This is the moving arm of a walking robot's knee drive. A linear servo lies inside it and pushes it 30 mm along a rail; a link pivoted at its front tilts the shank. Yearly need: six.

Datum: the link's pivot, x forward.
- Rail under it: seat 15 mm down, from x −76 to −16, M3 screws at −71, −51 and −31.
- Servo body: 12 mm wide, from 9.5 mm below to 13.5 above, coming as near as 4.9 mm behind the pivot. Its rod pushes a 3 mm cross pin at x 8.6, 8 mm up, with 80 N at most.
- With the arm right in, a fixed bridge has its front face at x −56.4 and its underside 3 mm down. The servo's lead passes beneath it, down to 6.4 mm below the pivot.
- Pivot: a 15 mm bush each side, through a 2 mm doubler plate that is held by three M2 bolts at x ±10.5, 12.5 mm up or down. Each bush takes up to 400 N.

The servo has to lie inside, so I start from a tube: 30 × 15 × 1 mm in 6063-T6, sawn to 89 mm. Its 13 mm bore leaves 0.5 mm on each side of the servo.

At full height the tube would run into the bridge, so the full section ends 47 mm behind the pivot, 9 mm short of it. Behind that I mill the tube down to a channel 7 mm deep. It passes 1.6 mm under the servo's lead and carries the rail to its end.

A 1 mm floor is too thin to tap, so the three rail screws go into clinch nuts in 4.2 mm holes. The front nut lies under the closed part, and a 7 mm hole in the top lets a punch reach it. The 15 mm bush holes are reamed in a jig. The M2 bolts pass through 2.4 mm holes in both walls, three of them, since the servo needs the upper rear corner.

CAD program (OpenSCAD, mm):

```openscad
// Slider. About the link's pivot; the hole in its top lets a punch reach the front clinch nut.

$fn = 96;
eps = 0.01;

CLEAR = 2.4;  // M2 clearance hole, ISO 273 medium
CLINCH_HOLE = 4.2;
PIN_D = 3;
LIFT_X = 123;
LIFT_Z = 166;
THIGH = 112;
SPACING = 80;
LIFT = 62;  // as it stands: thigh above level,
LEAN = 1.5;  // foot out from upright
TUBE_L = 30;
TUBE_W = 15;
TUBE_T = 1;
ARM_Z = LIFT_Z + SPACING;
SLIDER_TAIL = 76;  // from the link's pivot
SLIDER_NOSE = 13;
SLIDER_STEP = 47;  // behind the step only a shallow channel is left
SLIDER_LIP = 7;
PUNCH_HOLE = 7;
PIVOT_SCREW_X = 10.5;
PIVOT_SCREW_Z = 12.5;
BUSH_D = 15;
BUSH_SINK = 15.2;
MICRO_X = 47.5;  // its rear eye
MICRO_Z = 254;
MICRO_CLOSED = 70;
SLIDE_IN = 12;
MICRO_REACH = MICRO_CLOSED + SLIDE_IN;
RAIL_L = 60;
RAIL_PITCH = 20;
RAIL_END = 5;
SIDES = [1, -1];
RAIL_HOLES = [for (x = [RAIL_END : RAIL_PITCH : RAIL_L - eps]) x - SLIDER_TAIL];
PIVOT_THROUGH = [for (s = SIDES) [s * PIVOT_SCREW_X, s * PIVOT_SCREW_Z]];
PIVOT_BOLTS = concat(PIVOT_THROUGH, [[PIVOT_SCREW_X, -PIVOT_SCREW_Z]]);
KNEE_X = LIFT_X + THIGH * cos(LIFT);
KNEE_Z = LIFT_Z + THIGH * sin(LIFT);
TOP_X = KNEE_X - SPACING * sin(LEAN);
TOP_Z = KNEE_Z + SPACING * cos(LEAN);
LINK_ANGLE = asin((TOP_Z - ARM_Z) / THIGH);
PIVOT_X = TOP_X - THIGH * cos(LINK_ANGLE);
SLIDER_PIN = [MICRO_X + MICRO_REACH - PIVOT_X, MICRO_Z - ARM_Z];


module tube(w, h, t) {
    difference() {
        square([w, h], center = true);
        square([w - 2 * t, h - 2 * t], center = true);
    }
}

// A hole through both sides, at p = [x, z].
module cross_hole(p, d) {
    translate([p[0], 0, p[1]])
        rotate([90, 0, 0])
            cylinder(h = TUBE_W + 2 * eps, d = d, center = true);
}

// The bush's hole, countersunk at 90 degrees from both sides.
module bush_hole() {
    cross_hole([0, 0], BUSH_D);
    for (s = SIDES)
        rotate([s * 90, 0, 0])
            translate([0, 0, TUBE_W / 2 - TUBE_T])
                cylinder(h = TUBE_T + eps, r1 = BUSH_SINK / 2 - TUBE_T, r2 = BUSH_SINK / 2 + eps);
}

module slider() {
    difference() {
        translate([-SLIDER_TAIL, 0, 0])
            rotate([90, 0, 90])
                linear_extrude(SLIDER_TAIL + SLIDER_NOSE)
                    tube(TUBE_W, TUBE_L, TUBE_T);

        translate([-SLIDER_STEP - SLIDER_TAIL, -TUBE_W, SLIDER_LIP - TUBE_L / 2])
            cube([SLIDER_TAIL, 2 * TUBE_W, TUBE_L]);

        for (x = RAIL_HOLES)
            translate([x, 0, 0])
                cylinder(h = TUBE_L + 2 * eps, d = CLINCH_HOLE, center = true);

        translate([RAIL_HOLES[len(RAIL_HOLES) - 1], 0, 0])
            cylinder(h = TUBE_L, d = PUNCH_HOLE);

        bush_hole();
        cross_hole(SLIDER_PIN, PIN_D);
        for (p = PIVOT_BOLTS)
            cross_hole(p, CLEAR);
    }
}

slider();
```
